The electrics of a bath's head need a frame. Its cover, 109 x 181 mm inside and 146 high, leaves front and rear open to view. Datum: the cover's middle, at the frame's underside; y runs to the front.

**Floor:** on M3 pillars at x = ±42, y = -42 and 82. A motor, x = ±30.5, y = -20 to 55, and heater tabs at (28, 76.5) and (-28, 54) rise through it. It carries a terminal block on M3 studs at (±22, -71), a relay at (±22, -43) and a fuse holder at (-35, -68).

**Rear:** snap-in mains inlet and outlet (each 24.6 x 32), switch (22.2 x 30.2), a 40 mm fan, and a signal jack, 15.6 x 13.2, at x = -5, height 123.5.

**Front:** a 100 x 94 mm display unit, screws at ±42 and ±39 from its middle, with the back of an 80 x 36 mm board reaching through, and a thermostat on M4 screws at x = ±19, with a 16 mm dial at x = 5 and a 6 mm reset button at x = -9, all at height 116.5.

**Both walls:** a shelf on M4 screws at x = ±43.4, height 108.5; the cover's M4 screw at x = 0, height 138.5.

Snap-ins suit 1.5 mm sheet. It must be earthed and wired from the sides. Steam nearby. 1,500 a year.

Wiring from the sides decides the form: a U with a floor and two end walls and no sides, which the cover supplies later. It is 1.5 mm stainless 304 for the snap-ins and the steam, laser-cut and bent. Floor and walls are 108.4 mm wide and the walls 144.5 high, so the cover slips over with 0.3 mm at each side.

A window of 70 x 108 mm in the floor lets the motor up with 4.5 mm at each side, and leaves the heater's tabs within reach.

The rear wall carries the mains parts. The fan blows through a ring-shaped grille whose gap is 6.4 mm, too narrow for a finger, and eight slots below it let air pass. The front wall has an 84 x 62 mm window behind the display unit, with the dial's and button's holes above it.

Small holes in the floor take pressed-in studs for the units and one for each earth wire, and snap-in mounts that hold the wires off the sheet.

The part in build123d (millimetres):

```python
"""Chassis."""

from build123d import *

THICK = 1.5
PLATE = 2
BEND_R = 1.5
SQUEEZED = 2
CLEAR = {3: 3.4, 4: 4.5}
CLINCH = {3: 4.2, 4: 5.4, 6: 8.7}  # holes for clinch nuts
DECK_Z = 448
BASE_Z = 10
FLOOR = BASE_Z + THICK
FRAME_W = 224


def pairs(x, *ys):
    return [(side * x, y) for y in ys for side in (-1, 1)]


BRIDGE_Z = DECK_Z + SQUEEZED
PLATE_Z = BRIDGE_Z + PLATE + SQUEEZED
PILLAR = 25
RISER_Z = PLATE_Z + PLATE + SQUEEZED
WELL = RISER_Z + THICK
PILLARS = pairs(42, 88, 212)
HEAD_W = 112
HEAD_REAR = 38
HEAD_FRONT = 222
HEAD_TOP = 632
HEAD_MID, CHASSIS_Z, CHASSIS_W = (HEAD_REAR + HEAD_FRONT) / 2, WELL + PILLAR, HEAD_W - 2 * THICK - 0.6
NEST = 0.4  # lengthwise play of the chassis in the cover, and of the shelf in the chassis
BACK, FACE = HEAD_REAR + THICK, HEAD_FRONT - THICK - NEST  # outsides of the chassis
LIP_SCREW = (0, 623)
SLOT, SLOT_PITCH = (25, 2), 4.65
REAR_SLOTS = (-3.8, 519.5)
REAR_BANK = 8
HEAD_FAN, HEAD_FAN_PITCH = (0, 566), 32
SWITCH, INLET, SOCKET, JACK = (37.4, 557.5), (37.4, 516), (-37.4, 544.5), (-5, 608)
SWITCH_CUT = (22.2, 30.2)
IEC_CUT = (24.6, 32)
JACK_SIZE = (15.6, 13.2)
SHELF_SCREWS = pairs(43.4, 593)
TERMINALS, SAFETY_RELAY, FUSE = (0, 59), (0, 87), (-45, 62)  # on the chassis floor
FLOOR_WINDOW = (70, 108)
FLOOR_WINDOW_Y = 158
EAR, FUSE_EAR = 22, 10
FLOOR_STUDS = pairs(EAR, TERMINALS[1], SAFETY_RELAY[1]) + [(FUSE[0] + FUSE_EAR, FUSE[1])]
CUTOUT_Z = 601
CUTOUT_SCREW = 19
DIAL_X = 5
DIAL_D = 16
RESET_X = -9
RESET_D = 6
BOARD_T = 1.6
POST = 16
BOARD_Z = JACK[1] - JACK_SIZE[1] / 2 - BOARD_T
SHELF_Z = BOARD_Z - POST
BEZEL_Z = 537
BEZEL_SCREWS = pairs(42, -39, 39)
CUT = Mode.SUBTRACT
ABOVE = (Align.CENTER, Align.CENTER, Align.MIN)
UP, DOWN, AFT, FORE, LEFT, RIGHT = (0, 0, 1), (0, 0, -1), (0, -1, 0), (0, 1, 0), (-1, 0, 0), (1, 0, 0)
SHELF_TOP, CHASSIS_TOP = SHELF_Z + THICK, CHASSIS_Z + THICK
TIE_HOLE = 4.8
TIES = {  # push-in tie mounts: sheet, seat, the way it stands, the way the wires run
    "cord drop": ("Brace-1", (-FRAME_W / 2, 64, 140), RIGHT, DOWN), "cord side": ("Brace-1", (-FRAME_W / 2, 135, 57), RIGHT, FORE),
    "link drop": ("Brace-1", (-FRAME_W / 2, 52, 128), RIGHT, DOWN), "link side": ("Brace-1", (-FRAME_W / 2, 120, 44), RIGHT, FORE),
    "cord base": ("Base-1", (THICK - FRAME_W / 2, 272, 22), RIGHT, FORE), "cord end": ("Base-1", (THICK - FRAME_W / 2, 328, 22), RIGHT, FORE),
    "link end": ("Base-1", (-80, 234, FLOOR), UP, RIGHT), "compressor": ("Base-1", (4, 330, FLOOR), UP, AFT), "condenser fan": ("Base-1", (22, 320, FLOOR), UP, AFT),
    "heater": ("Chassis-1", (44, 152, CHASSIS_TOP), UP, FORE), "probe": ("Chassis-1", (-44, 176, CHASSIS_TOP), UP, AFT), "float": ("Chassis-1", (-44, 119, CHASSIS_TOP), UP, FORE),
    "mains": ("Shelf-1", (40, 120, SHELF_Z), DOWN, FORE), "relays": ("Shelf-1", (-42, 126, SHELF_Z), DOWN, FORE), "head fan": ("Shelf-1", (45, 72, SHELF_TOP), UP, FORE),
    "panel left": ("Shelf-1", (-42, 182, SHELF_Z), DOWN, AFT), "panel right": ("Shelf-1", (33, 204, SHELF_Z), DOWN, LEFT), "probe plug": ("Shelf-1", (-45, 137, SHELF_TOP), UP, AFT),
}
EARTHS = {  # a stud for each earth wire: sheet, seat, the way its ring terminal points
    "cord": ("Base-1", (40, 324, FLOOR), AFT), "compressor": ("Base-1", (58, 324, FLOOR), AFT), "riser": ("Riser-1", (-39, 199, WELL), RIGHT),
    "inlet": ("Chassis-1", (33, 50, CHASSIS_TOP), FORE), "outlet": ("Chassis-1", (-32, 96, CHASSIS_TOP), AFT),
    "strap": ("Chassis-1", (-44, 199, CHASSIS_TOP), RIGHT), "supply": ("Chassis-1", (44, 199, CHASSIS_TOP), AFT),
}


def square(middle, pitch):
    return [(middle[0] + x, middle[1] + y) for x, y in pairs(pitch / 2, -pitch / 2, pitch / 2)]


def earth_holes(sheet):
    return [seat[:2] for copy, seat, _ in EARTHS.values() if copy == sheet]


def tie_holes(sheet, *ways):
    """Places, in the plane of the sheet, of the tie mounts that stand on it these ways."""
    return [[c for c, w in zip(seat, way) if not w] for copy, seat, way, _ in TIES.values() if copy == sheet and way in ways]


def plan(y0, z=0):
    """Plane for the product's x and y on a piece whose origin lies at y0."""
    return Plane((0, -y0, z))


def wall(y, z0=0):
    """Plane for the product's x and z on a piece whose origin lies at z0."""
    return Plane((0, y, -z0), RIGHT, AFT)


def pierce(plane, shape, places, depth=2.5):
    """Cuts a hole (a diameter), a window (width, height) or a sketch at each place."""
    if not isinstance(shape, Sketch):
        with BuildSketch(mode=Mode.PRIVATE) as opening:
            Rectangle(*shape) if isinstance(shape, tuple) else Circle(shape / 2)
        shape = opening.sketch
    punch = extrude(Pos(0, 0, -depth) * shape, 2 * depth, dir=UP, mode=Mode.PRIVATE)
    with Locations(*[plane.location * Pos(*p) for p in places]):
        add(punch, mode=CUT)


def window(w, h, r=4):
    with BuildSketch(mode=Mode.PRIVATE) as opening:
        RectangleRounded(w, h, r)
    return opening.sketch


def slots(count):
    with BuildSketch(mode=Mode.PRIVATE) as bank:
        with GridLocations(SLOT_PITCH, 0, count, 1):
            SlotOverall(*SLOT, rotation=90)
    return bank.sketch


def flange(edge, out, up, length, height, t, r=BEND_R, wider=0, corner=0):
    """A right-angled bend and its leg; edge is the middle of the line where the outer faces would meet."""
    with BuildPart(mode=Mode.PRIVATE) as leg:
        with BuildSketch(Plane.XZ):
            with Locations((-r - t, r + t)):
                Circle(r + t)
                Circle(r, mode=CUT)
                Rectangle(r + t, r + t, align=(Align.MIN, Align.MAX), mode=Mode.INTERSECT)
        extrude(amount=length / 2, both=True)
        with Locations((-t / 2, 0, r + t)):
            Box(t, length + 2 * wider, height - r - t, align=ABOVE)
        if corner:
            fillet(leg.edges().filter_by(Axis.X).group_by(Axis.Z)[-1], corner)
    return Plane(edge, out, up) * leg.part


def pan(w, l, t, sides=0, rear=0, front=0, up=UP, r=BEND_R):
    """A sheet, w x l outside, its outer face on z = 0, with flanges of the given heights."""
    bend = r + t
    flat_w, y0, y1 = w - 2 * bend * bool(sides), bend * bool(rear) - l / 2, l / 2 - bend * bool(front)
    wider = r - 0.2 if sides and rear and front else 0  # corners are closed to a hairline and not welded
    with BuildPart(mode=Mode.PRIVATE) as sheet:
        with Locations((0, (y0 + y1) / 2, up[2] * t / 2)):
            Box(flat_w, y1 - y0, t)
        for side, height in ((-1, rear), (1, front)):
            if sides:
                add(flange((side * w / 2, (y0 + y1) / 2, 0), (side, 0, 0), up, y1 - y0, sides, t, r, wider))
            if height:
                add(flange((0, side * l / 2, 0), (0, side, 0), up, flat_w, height, t, r, wider))
    return sheet.part


height = HEAD_TOP - BEND_R - THICK - CHASSIS_Z
rear, front = wall(BACK - HEAD_MID, CHASSIS_Z), wall(FACE - HEAD_MID, CHASSIS_Z)
behind_bezel = wall(FACE - HEAD_MID, CHASSIS_Z - BEZEL_Z)
with BuildSketch() as grille:
    Circle(18.2)
    Circle(11.8, mode=CUT)
    Rectangle(40, 2, mode=CUT)
    Rectangle(2, 40, mode=CUT)
with BuildPart() as chassis:
    with Locations((0, -NEST / 2)):
        add(pan(CHASSIS_W, FACE - BACK, THICK, rear=height, front=height))
    pierce(rear, grille.sketch, [HEAD_FAN])
    pierce(rear, CLEAR[3], square(HEAD_FAN, HEAD_FAN_PITCH))
    pierce(rear, slots(REAR_BANK), [REAR_SLOTS])
    pierce(rear, SWITCH_CUT, [SWITCH])
    pierce(rear, IEC_CUT, [INLET, SOCKET])  # IEC 60320 snap-in inlet and outlet
    pierce(rear, (JACK_SIZE[0] + 0.8, JACK_SIZE[1] + 0.8), [JACK])  # 8P8C jack
    for side in (rear, front):
        pierce(side, CLEAR[4], SHELF_SCREWS)
        pierce(side, CLINCH[4], [LIP_SCREW])
    pierce(behind_bezel, window(84, 62), [(0, 2)])
    pierce(behind_bezel, CLEAR[3], BEZEL_SCREWS)
    pierce(front, CLEAR[4], pairs(CUTOUT_SCREW, CUTOUT_Z))  # the cut-out's screws, dial, index and button
    pierce(front, DIAL_D + 1, [(DIAL_X, CUTOUT_Z)])
    pierce(front, THICK, [(DIAL_X, CUTOUT_Z + DIAL_D / 2 + 3)])
    pierce(front, RESET_D + 1, [(RESET_X, CUTOUT_Z)])
    pierce(plan(HEAD_MID), window(*FLOOR_WINDOW), [(0, FLOOR_WINDOW_Y)])
    pierce(plan(HEAD_MID), CLEAR[3], PILLARS)
    pierce(plan(HEAD_MID), 4, earth_holes("Chassis-1"))
    pierce(plan(HEAD_MID), TIE_HOLE, tie_holes("Chassis-1", UP))
    pierce(plan(HEAD_MID), 3, FLOOR_STUDS)

result = chassis.part
```
